The last and widest lifting screw of our column is free at its top, inside a square tube, and would whip. It needs a guide there. The same piece is the column's upper stop.

Datum: the screw's upper end, z up. The screw is hollow, with a 19 mm bore broken by two keyways, and 22.8 mm outside over its top 10 mm; the thread below is 26 mm. A 2 mm cross hole for a spring pin lies at z -5, and the bore is free down to z -10. The tube round it is 37 mm square inside and moves along the screw; a fixed block in it comes no lower than z 20.

At the end of the stroke a carrier rises against the guide at z 0. Its flat top is 36.8 mm square with a 27.5 mm hole.

Speed is 300 rpm. The stop force can reach about 700 N if the controller fails. No grease on the tube's wall. 200 columns a year, one each.

Acetal rubs dry on the tube's wall without marking it, and one chucking on the lathe makes the whole shape except the pin hole.

The rim is a disc of 36.6 mm, 0.2 mm clear of each wall, so it touches only when the screw starts to swing. It is 6 mm thick, and its underside lies on the screw's end. There the carrier meets it over a ring from 27.5 mm out to the rim's chamfer, about 400 mm². At 700 N that is under 2 MPa.

A shank of 18.7 mm goes 10 mm into the screw's bore and centres the disc. The spring pin crosses it at mid-length and takes the stop force. With the 6 mm bore through the guide, 12.7 mm of pin bears on the plastic: 700 / (12.7 x 2) = 28 MPa, acceptable for a stop that is met only after a fault. The edges are chamfered 0.5 mm, so that the disc can't dig into the wall.

CAD program (CadQuery, mm):

```python
"""Tip guide. Pinned in the tip of screw 3; its rim runs inside tube 4 and keeps the screws from whipping, and its underside is the upper stop."""

import cadquery as cq

EDGE = 0.5  # chamfer of outer edges and lead-ins
PIN_D = 2  # spring pins ISO 8752
TUBE_W = (70, 60, 50, 40)
TUBE_WALL = (2, 2, 2, 1.5)
TUBE_INSIDE = [w - 2 * wall for w, wall in zip(TUBE_W, TUBE_WALL)]
BORE = {1: 11, 2: 19}  # of the column's two hollow screws; this guide sits in the second
BORE_PLAY = 0.3
NECK_L = 10
TIP_GUIDE_H = 6
TIP_GUIDE_BORE = 6
TIP_GUIDE_D = TUBE_INSIDE[3] - 0.4

shank = BORE[2] - BORE_PLAY
neck = cq.Workplane("XY").circle(shank / 2).extrude(-NECK_L).faces("<Z").edges().chamfer(EDGE)
pin_hole = cq.Workplane("XZ", origin=(0, 0, -NECK_L / 2)).circle(PIN_D / 2).extrude(shank, both=True)
guide = (
    cq.Workplane("XY")
    .circle(TIP_GUIDE_D / 2)
    .extrude(TIP_GUIDE_H)
    .edges("%CIRCLE")
    .chamfer(EDGE)
    .union(neck)
    .faces(">Z")
    .workplane()
    .hole(TIP_GUIDE_BORE)
    .cut(pin_hole)
)

result = guide
```
